This piece is one side of a folding armchair: front leg, rear leg and armrest. Heights are along the legs from the sole of the feet.

- Leg axes 445 mm apart. Push-on feet for 25 mm round; the legs end at 4.5 mm on a washer.
- A lower rail on the legs' inner faces, 5 mm shanks at 73 and 91 mm.
- A seat frame pivoting on both legs at 120 mm, and links at 380 mm, all on 5 mm shanks running fore and aft.
- A back post against the outer side of the rear leg, 4 mm shanks running across the chair at 332 and 480 mm.
- A straight pad 310 mm long, its axis at 553 mm.

Loads: 400 N down on the arm. The post also pulls the rear leg inward with 475 N at 662 mm height. Rain and salt air; keep it light. We need 100,000 a year.

One continuous U gives both legs and the arm without a joint. I bend it from 25 x 1.5 mm 6061 tube, age it to T6, drill it in a jig and anodise it against salt.

The 62 mm bend radius leaves 321 mm of straight arm for the 310 mm pad. The legs stay straight up to 491 mm, so the upper post hole at 480 mm is clear of the bend.

The arm load gives 400 x 445/4 = 44.5 Nm, or 72 MPa. The inward pull governs. It puts 475 x 282/260 = 515 N on the lower pivot, and so 109 Nm at the lower post hole. There the net section is 475 mm³ and the stress 230 MPa, against a yield near 240. These holes lie in the most stressed fibres, so they are only 4.2 mm and go through the rear leg alone; they need a fatigue test.

The fore-and-aft holes are 5.2 mm and pass through both legs in line.

CAD program (FreeCAD, mm):

```python
"""Side frame."""

import math

import FreeCAD as App
import Part
from FreeCAD import Vector

TUBE = 25
WALL = 1.5  # side frames, lower rails and posts
DEPTH = 445  # between the two legs of a frame
ARM_BEND = 62
ARM = 553
PIVOT = 120
LINK_PIVOT = 380
POST_RIVETS = (332, 480)
RAIL_RIVETS = (73, 91)
SOLE = 2.5
FOOT_WASHER = (8.4, 24, 2)  # ISO 7093 M8, which keeps the tube's edge off the sole
LEG_END = SOLE + FOOT_WASHER[2]
RIVET_HOLE = 5.2
POST_HOLE = 4.2


def bent_u(depth, ends, middle, radius, wall):
    """A U of tube in the YZ plane, with its ends and its middle at these heights."""
    y = depth / 2
    bend_y = y - radius
    bend_z = middle - radius
    diagonal = radius * math.sqrt(0.5)

    start = Vector(0, -y, ends)
    path = Part.Wire([
        Part.LineSegment(start, Vector(0, -y, bend_z)).toShape(),
        Part.Arc(
            Vector(0, -y, bend_z),
            Vector(0, -bend_y - diagonal, bend_z + diagonal),
            Vector(0, -bend_y, middle),
        ).toShape(),
        Part.LineSegment(Vector(0, -bend_y, middle), Vector(0, bend_y, middle)).toShape(),
        Part.Arc(
            Vector(0, bend_y, middle),
            Vector(0, bend_y + diagonal, bend_z + diagonal),
            Vector(0, y, bend_z),
        ).toShape(),
        Part.LineSegment(Vector(0, y, bend_z), Vector(0, y, ends)).toShape(),
    ])

    outer = Part.Wire([Part.makeCircle(TUBE / 2, start)])
    inner = Part.Wire([Part.makeCircle(TUBE / 2 - wall, start)])
    return path.makePipeShell([outer], True, False).cut(
        path.makePipeShell([inner], True, False)
    )


rivet_holes = [
    Part.makeCylinder(RIVET_HOLE / 2, 2 * DEPTH, Vector(0, -DEPTH, z), Vector(0, 1, 0))
    for z in (*RAIL_RIVETS, PIVOT, LINK_PIVOT)
]
post_holes = [
    Part.makeCylinder(POST_HOLE / 2, 2 * TUBE, Vector(-TUBE, DEPTH / 2, z), Vector(1, 0, 0))
    for z in POST_RIVETS
]

frame = bent_u(DEPTH, LEG_END, ARM, ARM_BEND, WALL).cut(rivet_holes).cut(post_holes)

result = frame
Part.show(result)
```
